A small feeder stands on a pedestal whose height is set once, on site, with spanners. You are designing the fixed upright; two of them face each other.

Datum: pedestal centre, heights from the floor. The upright stands on a base plate at height 60, to which it is welded, its outer face at y = -149. Inside it slides the table's leg, a folded channel 155 mm wide and 36 mm deep with 8 mm outer corners, whose face lies at y = -145. Three M10 bolts with 30 mm washers clamp the two together: one fixed in the upright at x = 0, height 464, and two that travel with the leg at x = ±50, now at 268. The leg has spare holes for these at 324 and 382.

The table must go at least 25 mm up and 100 mm down. Table and feeder weigh 27 kg, shared by both uprights. Levelling feet limit the width to x = ±120. Eighty a year.

The leg has to slide inside and stay upright, so this is a channel too: 164 mm wide in 4 mm S235, which leaves 0.5 mm of play on each side of the leg. It is 40 mm deep, so its flanges end level with the leg's.

The load is small, 27 x 9.81 / 2 = 132 N a side, and friction under three M10 bolts carries it easily. Nothing else does, so whoever loosens them must first prop the table, or it drops by more than 100 mm. The 4 mm is there for stiffness and to take the clamping.

Two slots, 12 mm wide, let the lower bolts travel with the leg. They run from height 85 to 468, which covers the whole adjustment and the spare holes as well. The fixed bolt has a plain 11 mm hole. It sits 196 mm above the other two, so the three hold the leg against rocking.

The upright is 450 mm long, laser-cut and folded twice. Flange tips, slots and the top end are chamfered 0.4 mm, since hands work there.

The model, in CadQuery:

```python
"""Outer channel. Here y is up, and y = 0 is its mid-length, at height 285; z = 0 is its outer face, and +z points to the pedestal's centre."""

import cadquery as cq

EDGE_CHAMFER = 0.4  # on cut edges that a hand meets, where the piece is too large to be tumbled
PAD_Z = 60
PEDESTAL_T = 4
OUTER_CHANNEL = (164, 40, 450)
CLAMP_Z = 464
CLAMP_X = 50
SLOT_W = 12
CLEARANCE = {3: 3.4, 4: 4.5, 5: 5.5, 6: 6.6, 8: 9, 10: 11, 12: 13.5}
LOW = (True, True, False)


def channel(width, height, t, length):
    """Sheet bent to a U, its back on z = 0, drawn out along y to both sides."""
    inside = (
        cq.Workplane("XY", origin=(0, 0, t))
        .box(width - 2 * t, length, height - t, centered=LOW)
        .edges("|Y and <Z")
        .fillet(t)
    )
    return (
        cq.Workplane("XY")
        .box(width, length, height, centered=LOW)
        .edges("|Y and <Z")
        .fillet(2 * t)
        .cut(inside)
    )


OUTER_MID = PAD_Z + OUTER_CHANNEL[2] / 2

width, depth, length = OUTER_CHANNEL
part = channel(width, depth, PEDESTAL_T, length)

slot_low, slot_high = 25 - length / 2, length / 2 - 42
slots = (
    cq.Workplane("XY")
    .pushPoints([(x, (slot_low + slot_high) / 2) for x in (-CLAMP_X, CLAMP_X)])
    .slot2D(slot_high - slot_low + SLOT_W, SLOT_W, 90)
    .extrude(PEDESTAL_T)
)
part = part.cut(slots)

# The long edges at the tips of flanges.
flange_edges = part.faces(">Z").edges("|Y").vals()
# The edges of the slots in the outer face.
opening_edges = part.edges(
    cq.selectors.BoxSelector(
        (-CLAMP_X - SLOT_W, slot_low - SLOT_W, -0.1),
        (CLAMP_X + SLOT_W, slot_high + SLOT_W, 0.1),
    )
).vals()
# At the channel's upper end; their chamfers run on along the web and the flanges.
end_edges = part.faces(">Y").edges("%CIRCLE").vals()
part = part.newObject(flange_edges + opening_edges + end_edges).chamfer(EDGE_CHAMFER)

clamp_hole = (
    cq.Workplane("XY")
    .center(0, CLAMP_Z - OUTER_MID)
    .circle(CLEARANCE[10] / 2)
    .extrude(PEDESTAL_T)
)
result = part.cut(clamp_hole)
```
